A bench pipette stands on this part. Heights are from the bench, distances from the plunger axis.
- The base's lower edge is 5 mm up, round a mouth 1.3 mm deep that reaches 32.7 mm ahead, 25 mm behind and 26 mm to each side. An arched notch in its toe, 19.6 by 2.75 mm, is free.
- The circuit board's underside is 9.3 mm up. It has 2.4 mm holes 12 mm behind, 19.5 mm to each side, over base lugs that end 7.3 mm up. It also needs support 21 mm ahead.
- A coin screw, 10.5 mm behind, must stay captive: head 12 by 2.6 mm, neck 3.8 mm, thread 5 mm with 1.5 mm pitch, 0.5 mm deep. It enters a leg 7.6 mm across that ends 5.2 mm up.
- A beeper lies 16 mm to one side. It must be heard, and spills must drain.
- It should lift microtube caps.
- Centre of mass 80 mm up; slope 10°; width at most 75 mm.
- Yearly need: 20,000.

Standing safely sets the outline. On a 10° slope a centre of mass 80 mm up shifts by 80 × tan 10° = 14 mm. The foot touches the bench up to 35 mm ahead and 27 mm behind and to each side. The centre may therefore lie 21 mm ahead of the plunger axis, or 13 mm behind or beside it.

It is moulded in ABS with a 2 mm floor. A 1 mm ridge fits the base's mouth with 0.25 mm to spare and places the two parts.

At the toe, a notch 13 mm wide and 2.2 mm high takes the edge of a microtube's cap. The lip above it rises 2.6 mm into the base's notch.

The coin screw's head lies in a recess 3 mm deep, clear of the bench. Its thread is screwed once through a threaded hole, where the 3.8 mm neck then turns freely. A collar above centres the leg.

Two bosses take the board's screws. Their holes end 1.6 mm above the bench, so no spill enters there. One 6 mm hole under the beeper lets sound out and drains it. In a flat underside the bench would shut this hole while the pipette stands, so a groove 8 mm wide and 1 mm deep runs from under it straight out to the nearest side edge; 1 mm of floor stays above it, and the foot still bears on the bench on both sides of it. Holes of 1.5 mm would be too small to drain: surface tension holds 4 × 0.072 / 0.0015 = 190 Pa, or 20 mm of water, in each, and the board lies only 9.3 mm up. Under 3 mm of water, floor included, the drop in the 6 mm hole sags 1 mm, meets the bench and runs out.

CAD program (build123d, mm):

```python
"""Foot."""

import math
from build123d import *

WALL = 2
PILOT = 1.75
BOSS = 4.6
SIDES = (1, -1)
FOOT_H = 5
BOARD_Z = 9.3
FOOT = [(-36, 0), (-35, 8.5), (-31, 13.5), (-23, 19), (-8, 26), (8, 27.5), (20, 24.5), (26, 14), (27.5, 0)]
BROW_X, BROW_W, BROW_H = -34.2, 19, 2.6  # the cap opener's lip rises into the toe
BASE_MOUTH = [(-32.7, 5.7), (-29.2, 11.7), (-25, 15.5), (-8, 24), (1, 26), (15, 25.3), (21, 21.5), (25, 11)]
BOARD_SCREW_X = 12
BOARD_SCREW_Y = 19.5
LEG_X = 10.5
SOUND_X, SOUND_Y, SOUND_D = 1, 16, 6  # hole in the floor under the beeper, wide enough to drain it too
GROOVE_W, GROOVE_H = 8, 1  # from under this hole to the side edge, so that the bench doesn't shut it
COIN_Z = 3  # where its head bears in the foot
CUT, KEEP = Mode.SUBTRACT, Mode.INTERSECT


def turned(*profile):
    """A solid of revolution about z from (radius, z) corners."""
    return Solid.revolve(Face(Wire.make_polygon([(r, 0, z) for r, z in profile])), 360, Axis.Z)


def rod(d, start, end, draft=0.0):
    """A pin or hole between two points, which narrows by its draft."""
    way = Vector(end) - Vector(start)
    less = way.length * math.tan(math.radians(draft))
    place = Plane(start, z_dir=way)
    return Solid.make_cone(d / 2, d / 2 - less, way.length, place) if draft else Solid.make_cylinder(d / 2, way.length, place)


def block(x, y, z):
    """A box between limits."""
    return Solid.make_box(x[1] - x[0], y[1] - y[0], z[1] - z[0], Plane((x[0], y[0], z[0])))


def both_sides(half):
    """An outline from its +y half."""
    return [*half, *((p[0], -p[1], *p[2:]) for p in half[::-1] if p[1])]


def loop(half):
    """A smooth closed curve through the points of its +y half."""
    points = both_sides(half) + half[:1]
    return Edge.make_spline(points, [(0, half[1][1], 0)] * 2, parameters=list(range(len(points))), scale=False)


def brow(gap=0):
    """The room of the cap opener's lip."""
    radius = BROW_W ** 2 / 8 / BROW_H + BROW_H / 2
    return rod(2 * (radius + gap), (BROW_X + gap, 0, FOOT_H + BROW_H - radius), (-45, 0, FOOT_H + BROW_H - radius))


with BuildPart() as foot:
    for z, size in ((0, 0.985), (FOOT_H, 1)):
        with BuildSketch(Plane.XY.offset(z)):
            make_face(loop([(x * size, y * size) for x, y in FOOT]))
    loft()
    chamfer(foot.faces().sort_by(Axis.Z)[-1].edges(), 0.4)
    with BuildPart():  # the cap opener's lip
        for z, size in ((FOOT_H - 1, 0.996), (FOOT_H + BROW_H + 1, 0.993)):
            with BuildSketch(Plane.XY.offset(z)):
                make_face(loop([(x * size, y * size) for x, y in FOOT]))
        loft()
        add(brow(), mode=KEEP)
    with BuildSketch(Plane.XY.offset(FOOT_H)) as lip:  # locates the base
        Polygon(both_sides(BASE_MOUTH)[::-1], align=None)
        offset(amount=-0.25, kind=Kind.INTERSECTION)
    extrude(amount=1.2)
    with BuildSketch(Plane.XY.offset(FOOT_H + 1.2)):
        offset(lip.sketch_local, amount=-1, kind=Kind.INTERSECTION)
    extrude(amount=WALL - FOOT_H - 1.2, taper=1, mode=CUT)
    add(block((-32.5, -25.5), (-7.5, 7.5), (1, 4.2)))
    add(block((-40, -27), (-6.5, 6.5), (0, 2.2)), mode=CUT)  # notch under the cap-opener lip
    with Locations((LEG_X, 0, 0)):  # recess for the coin screw, socket for the leg
        add(turned((0, 1), (8.2, 1), (8.1, 5), (5.2, 5), (5.1, 7.5), (3.95, 7.5), (3.85, 5), (0, 5)))
        add(turned((0, 0), (6.5, 0), (6.4, COIN_Z), (2.5, COIN_Z), (2.5, 5), (0, 5)), mode=CUT)
    add(rod(3, (-21, 0, 1), (-21, 0, BOARD_Z), 1))
    add(rod(SOUND_D, (SOUND_X, SOUND_Y, 0), (SOUND_X, SOUND_Y, WALL)), mode=CUT)
    add(block((SOUND_X - GROOVE_W / 2, SOUND_X + GROOVE_W / 2), (SOUND_Y - GROOVE_W / 2, 30), (0, GROOVE_H)), mode=CUT)
    for s in SIDES:
        add(rod(BOSS + 0.2, (BOARD_SCREW_X, s * BOARD_SCREW_Y, 1), (BOARD_SCREW_X, s * BOARD_SCREW_Y, BOARD_Z - 2), 1))
        add(rod(PILOT, (BOARD_SCREW_X, s * BOARD_SCREW_Y, BOARD_Z), (BOARD_SCREW_X, s * BOARD_SCREW_Y, 1.6)), mode=CUT)

result = foot.part
```
